Take the lower face of the wheel's teeth as z = 0. This is the second reduction wheel of a servo, and its difficulty is a fixed post on its own axis: 6.8 mm across up to z 1.5, then 3.2 mm up to z 3.0. The wheel must turn round it.

Drive comes from a 10-tooth pinion, module 0.3, 20°, shift +0.35, at 9.2 mm centres, with teeth from z -0.4 to 1.35; the reduction is 5.1:1. Output goes to a steel pinion on the wheel's axis. Its lower end, z 3.0 to 4.7, has 10 teeth of module 0.4, shift +0.35, turned down to 4.2 mm over their tips.

Another wheel lies below, its top at z -0.4. On the driving pinion's axis a 6.35 mm gear starts at z 1.35, and a large wheel passes over at z 5.2. Stall torque is 71 mN m. It runs greased, can rise 0.15 mm, and is needed 20,000 times a year.

The post rules out a flat disc, because the steel pinion can only be gripped above z 3. The wheel therefore carries a tall hollow hub, like a cap over the post.

The hollow is 7.5 mm across and 3.1 mm deep, which leaves 0.35 mm round the post. The hub is 9.5 mm outside, so its wall is 1 mm, and it stays well clear of the neighbouring gear. It ends at 4.7 mm, 0.5 mm under the wheel above. The 1.6 mm web at the top is broached with ten teeth for the pinion's stub, whose tips bite by 0.03 mm a side, so the torque passes by form.

The toothed rim has 51 teeth of module 0.3, shifted by -0.18 for the 9.2 mm centres. At stall its teeth see 71 / 7.65 = 9.3 N, for which 1 mm of width in brass is enough.

Brass C360 bar is turned from both ends, broached and hobbed.

The part in build123d (millimetres):

```python
"""Second wheel."""

import math
from collections import namedtuple
from build123d import *

LEAD_IN = 0.3
Gear = namedtuple("Gear", "module teeth shift backlash")
PRESSURE_ANGLE, SHIFT = 20, 0.35
FULL, THIN = 0.02, 0.05  # taken off the teeth: a pair still runs with its centres 0.07 too close
PIN_CENTRES = 9.2


def pair(module, small, large, centres):
    """A pinion, shifted against undercut, and the wheel whose shift gives those centres."""
    return Gear(module, small, SHIFT, FULL), Gear(module, large, round(centres / module - (small + large) / 2 - SHIFT, 2), THIN)


PINION_1, WHEEL_2 = pair(0.3, 10, 51, PIN_CENTRES)
PINION_2, WHEEL_3 = pair(0.4, 10, 36, PIN_CENTRES)
WHEEL_2_W = 1
STUB_2_D = 4.2
STUB_PRESS, FLANK_PLAY = 0.06, 0.01  # a stub's tips bite like a straight knurl; its flanks are just free
GEAR_CHAMFER = 0.1


def pitch_d(gear):
    return gear.module * gear.teeth


def tip_d(gear):
    return pitch_d(gear) + 2 * gear.module * (1 + gear.shift)


def root_d(gear):
    return pitch_d(gear) - 2 * gear.module * (1.25 - gear.shift)


HUB_2_D, HUB_2_H, HOLLOW_2_D, HOLLOW_2_H = 9.5, 4.7, 7.5, 3.1  # the hub of wheel 2 covers the fixed post
LOW = (Align.CENTER, Align.CENTER, Align.MIN)


def level(z):
    return Plane.XY.offset(z)


def polar(radius, angle):
    return radius * math.cos(angle), radius * math.sin(angle)


def half_tooth(gear, radius):
    """Half the angle, in radians, that an involute tooth takes up at that radius."""
    alpha = math.radians(PRESSURE_ANGLE)
    base = pitch_d(gear) / 2 * math.cos(alpha)
    roll = math.acos(base / max(radius, base))
    thickness = gear.module * (math.pi / 2 + 2 * gear.shift * math.tan(alpha)) - gear.backlash
    return thickness / pitch_d(gear) + math.tan(alpha) - alpha - math.tan(roll) + roll


def teeth(gear, outside=None):
    """The outline of a spur gear, with a tooth on +x."""
    root, tip, step = root_d(gear) / 2, (outside or tip_d(gear)) / 2, 2 * math.pi / gear.teeth
    start = max(root, pitch_d(gear) / 2 * math.cos(math.radians(PRESSURE_ANGLE)))
    radii = [start + (tip - start) * share for share in (0, 0.15, 0.5, 1)]
    foot, land = half_tooth(gear, root), half_tooth(gear, tip)
    with BuildLine(mode=Mode.PRIVATE) as tooth:
        for side in (-1, 1):
            Spline([polar(r, side * half_tooth(gear, r)) for r in radii])
            if start > root:
                Line(polar(root, side * foot), polar(start, side * foot))
        ThreePointArc(polar(tip, -land), (tip, 0), polar(tip, land))
        ThreePointArc(polar(root, foot), polar(root, step / 2), polar(root, step - foot))
    outline = Face(Wire([edge.rotate(Axis.Z, k * 360 / gear.teeth) for k in range(gear.teeth) for edge in tooth.edges()]))
    return outline if outline.normal_at().Z > 0 else -outline


def turned(profile):
    """A solid of revolution about z, from (diameter, z) corners."""
    with BuildPart(mode=Mode.PRIVATE) as solid:
        with BuildSketch(Plane.XZ):
            Polygon([(d / 2, z) for d, z in profile], align=None)
        revolve(axis=Axis.Z)
    return solid.part


def lower_edge(d, z, edge=GEAR_CHAMFER):
    """The two corners of a chamfer at the foot of a diameter."""
    return [(d - 2 * edge, z), (d, z + edge)]


def upper_edge(d, z, edge=GEAR_CHAMFER):
    return [(d, z - edge), (d - 2 * edge, z)]


def chamfered(d, z0, z1):
    return lower_edge(d, z0) + upper_edge(d, z1)


def cut_teeth(gear, z0, z1):
    """The gaps that the hob cuts between z0 and z1."""
    outline = teeth(gear)
    with BuildPart(mode=Mode.PRIVATE) as gaps:
        with BuildSketch(level(z0)):
            Circle(tip_d(gear) / 2 + gear.module)
            add(outline, mode=Mode.SUBTRACT)
        extrude(amount=z1 - z0)
    return gaps.part


def socket(pinion):
    """The teeth of the broached hole that takes a pinion's stub."""
    return pinion._replace(backlash=pinion.backlash - FLANK_PLAY)


def second_hub():
    return [(HUB_2_D, WHEEL_2_W), *upper_edge(HUB_2_D, HUB_2_H, LEAD_IN)]


gear = WHEEL_2
width = WHEEL_2_W
pinion = PINION_2
stub_d = STUB_2_D
hub = second_hub()

height = max([width, *[z for _, z in hub]])
with BuildPart() as disc:
    add(turned([(0, 0), *chamfered(tip_d(gear), 0, width), *hub, (0, height)]))
    add(cut_teeth(gear, 0, width), mode=Mode.SUBTRACT)
    extrude(teeth(socket(pinion), stub_d - STUB_PRESS), amount=height, dir=(0, 0, 1), mode=Mode.SUBTRACT)
    if hub:
        Cylinder(HOLLOW_2_D / 2, HOLLOW_2_H, align=LOW, mode=Mode.SUBTRACT)

result = disc.part
```
